This is the last filter before the pump in a machine tool's coolant tank: nothing thicker than 2 mm may pass. The pump draws 40 l/min and the coolant is about 80 mm deep.

Heights are from the tank floor, on which the screen stands. Its ends slide in upright grooves 3 mm wide, whose bottoms are 540 mm apart. A second, coarser screen stands 14 mm upstream in the same uprights. Above is an opening in the lid, 560 mm long, with the lid's upper face at 178 mm. On the downstream side it leaves 83 mm free beside this screen.

Once a week someone pulls it up with bare, wet hands, hoses it down and drops it back. The coarser one stays in meanwhile. It must survive years of this in water-based coolant. We need 150 a year.

Weekly washing would soon wear paint off, so the sheet is stainless 304, passivated. At 1.5 mm it is stiff enough to handle and slides in a 3 mm groove with no gap over 1.5 mm.

The slots are laser cut, 1.5 × 50 mm, at a pitch of 6 mm: 83 in each of two rows. The rows reach from 19 to 69 mm and from 75 to 125 mm, so the upper one is in reserve when the lower clogs. With 80 mm of coolant about 6800 mm² is open, and 40 l/min passes at roughly 0.1 m/s.

The screen is 538 mm long, 1 mm short of each groove's bottom. It is 179 mm high, which brings its top level with the lid. There a lip about 27 mm wide is folded over for the fingers. It points downstream, away from the other screen, so either can be lifted alone. The edges are brushed for bare hands.

CAD program (build123d, mm):

```python
"""Fine screen."""

from build123d import *

SCREEN_L = 538
SCREEN_H = 179
SCREEN_T = 1.5
SCREEN_LIP = 26
TO_NEAR = Rot(90, 0, 0)


def folded(points, t, radii=None):
    """The section of a bent strip. Its metal lies to the left of the line through points; the inner radii are t unless given."""
    points = [Vector(p) for p in points]
    ways = [(b - a).normalized() for a, b in zip(points, points[1:])]
    lefts = [Vector(-w.Y, w.X) for w in ways]
    back = [p + (a + b) * (t / (1 + a.dot(b))) for p, a, b in zip(points, lefts[:1] + lefts, lefts + lefts[-1:])]
    turns_left = [a.cross(b).Z > 0 for a, b in zip(ways, ways[1:])]
    radii = radii or [t] * len(turns_left)
    with BuildSketch() as section:
        with BuildLine():
            FilletPolyline(*points, radius=[r + t * left for r, left in zip(radii, turns_left)])
            FilletPolyline(*back, radius=[r + t * (not left) for r, left in zip(radii, turns_left)])
            Line(points[0], back[0])
            Line(points[-1], back[-1])
        make_face()
    return section.sketch


slot = 1.5
pitch = 6

with BuildPart() as sheet:
    with BuildSketch(Plane.YZ):
        add(folded([(SCREEN_LIP, SCREEN_H), (-SCREEN_T / 2, SCREEN_H), (-SCREEN_T / 2, 0)], SCREEN_T))
    extrude(amount=SCREEN_L / 2, both=True)
    with Locations(Pos(0, 0, 72) * TO_NEAR):
        with GridLocations(pitch, 56, (SCREEN_L - 40) // pitch, 2):
            Box(slot, 50, 2 * SCREEN_T, mode=Mode.SUBTRACT)

result = sheet.part
```
